Two bright lime accents decorate the tail ring of a white toy drone. They carry no load but must not fall off in a crash.

Datum: the plane where the upper and lower shells meet, z = 0, and the centre of the strip's arc; mm.
- The upper shell leaves a gap 54.4° long, open to the outside. Behind it stands a wall from radius 36.55 to 37.7.
- Two notches pass under that wall at ±14°, each 5° wide and 1.2 high.
- Behind the wall there is room from radius 35.3 up to z = 4, except within 10° of the middle, where a rib of the lower shell stands.
- The lower shell closes the gap from below at z = 0, after the strip is in.
- No glue, no screws.
- 200,000 a year.

Lime ABS, injection moulded, has its colour all through, so scratches don't show white and nothing is painted. The strip is 54° long and 5.5 mm high and bulges out to 40.4 mm radius. Its back stands about 0.1 mm off the wall, and its outer ends are rounded to 1.6 mm.

The shells do the fastening. Two lugs, 1.2 mm thick, pass through the notches and hook up behind the wall to z = 3.2, which gives 2 mm of overlap above the notch. The strip is pushed up from below, and the lower shell then blocks the only way out. Each lug is 4.6° wide in its 5° notch and ends 11.7° from the middle, clear of the lower shell's rib.

The model, in build123d:

```python
"""Ring strip. Its origin lies on the seam, in the centre of its arc."""

import math
from build123d import *

DRAFT = 1
LEAN = math.tan(math.radians(DRAFT))
STRIP_SPAN = 54
STRIP_IN_R, STRIP_FOOT_R, STRIP_OUT_R, STRIP_H, STRIP_END_R = 37.75, 39.6, 40.4, 5.5, 1.6
STRIP_LUG_ANGLE, STRIP_LUG_SPAN, STRIP_LUG_T = 14, 4.6, 1.2  # two lugs pass under that wall
STRIP_HOOK_R, STRIP_HOOK_H = (35.4, 36.45), 3.2  # and hook up behind it


def polar(radius, angle, y=0):
    return radius * math.cos(math.radians(angle)), y + radius * math.sin(math.radians(angle))


def sector(outline, span, middle=0):
    """An outline in radius and z, turned through span degrees about the bearing middle."""
    return Solid.revolve(Face(Wire.make_polygon([(*polar(r, middle - span / 2), z) for r, z in outline])), span, Axis.Z)


widest = STRIP_H / 2
with BuildPart() as strip:
    with BuildSketch(Plane.XZ.rotated((0, 0, -STRIP_SPAN))):
        with BuildLine():
            Polyline((STRIP_FOOT_R, 0), (STRIP_IN_R + 0.04, 0), (STRIP_IN_R, widest), (STRIP_IN_R + 0.04, STRIP_H), (STRIP_IN_R + 0.6, STRIP_H))
            TangentArc((STRIP_OUT_R, widest), (STRIP_IN_R + 0.6, STRIP_H), tangent=(-LEAN, 1))
            TangentArc((STRIP_OUT_R, widest), (STRIP_FOOT_R, 0), tangent=(-LEAN, -1))
        make_face()
    revolve(axis=Axis.Z, revolution_arc=2 * STRIP_SPAN)
    with BuildSketch() as plan:
        with BuildLine():
            rim = CenterArc((0, 0), STRIP_OUT_R + 0.05, -STRIP_SPAN / 2, STRIP_SPAN)
            Polyline(rim @ 1, (0, 0), rim @ 0)
        make_face()
        fillet(plan.vertices().group_by(Axis.X)[-1], STRIP_END_R)
    extrude(amount=STRIP_H + 1, both=True, mode=Mode.INTERSECT)
    # Two lugs that hook round the ring's wall
    (inner, outer), root, high = STRIP_HOOK_R, STRIP_IN_R + 0.3, STRIP_HOOK_H
    hook = [(inner, 0), (root, 0), (root, STRIP_LUG_T), (outer, STRIP_LUG_T), (outer - 0.02, high - 0.5), (outer - 0.3, high), (inner + 0.04, high)]
    add([sector(hook, STRIP_LUG_SPAN, k * STRIP_LUG_ANGLE) for k in (1, -1)])

result = strip.part
```
